The sloped front panel of a laboratory mixer needs a printed face that sheds splashes, stands daily wiping with 70% ethanol and hides six countersunk screw heads, 6.8 mm across. The panel has a recess for it, 407 × 73 mm with 6 mm corners and 0.3 mm deep, centred 6.5 mm above the line of the controls. From the middle of that line, two 33 mm knobs turn at 102 mm left and right, 1.5 mm above the panel, the screw heads lie at (±119, ±17) and (±66, 0), and a clear pane of 112 × 38 mm, flush with the recess floor, covers a display opening of 104 × 30 mm. Yearly need: 2,000.

Polyester film (PET) withstands the ethanol and takes print on its back, where wiping can't reach it. A steel-rule die cuts outline and openings in one stroke.

The film is 0.3 mm thick with its adhesive, say 0.25 and 0.05 mm, so it lies flush in the recess and its outline leaves no edge for a cloth to lift. Round the display and the knobs its edge does stand 0.3 mm above the pane and the recess floor, so the adhesive must reach right up to these cuts. At 406 × 72 mm it has 0.5 mm of play on each side for sticking it down.

The display opening matches the one in the panel, 104 × 30 mm. The film therefore laps 4 mm over each edge of the pane and covers its joint.

Round each knob I cut a 38 mm hole, which shows an even ring of 2.5 mm. It can't grow much: the nearest screw heads begin 20.6 mm from the knob's axis, only 1.6 mm outside the cut.

CAD program (CadQuery, mm):

```python
"""Overlay."""

import cadquery as cq

CONTROL_X = 102
OVERLAY_L, OVERLAY_W, OVERLAY_T, OVERLAY_R, OVERLAY_UP = 406, 72, 0.3, 6, 6.5
WINDOW_L, WINDOW_W = 104, 30
KNOB_RING = 38
CONTROLS = [(-CONTROL_X, 0), (CONTROL_X, 0)]

window = (
    cq.Workplane("XY")
    .rect(WINDOW_L, WINDOW_W)
    .extrude(OVERLAY_T)
    .edges("|Z")
    .fillet(1)
)
knob_rings = (
    cq.Workplane("XY")
    .pushPoints(CONTROLS)
    .circle(KNOB_RING / 2)
    .extrude(OVERLAY_T)
)

overlay = (
    cq.Workplane("XY")
    .center(0, OVERLAY_UP)
    .rect(OVERLAY_L, OVERLAY_W)
    .extrude(OVERLAY_T)
    .edges("|Z")
    .fillet(OVERLAY_R)
    .cut(window)
    .cut(knob_rings)
)

result = overlay
```
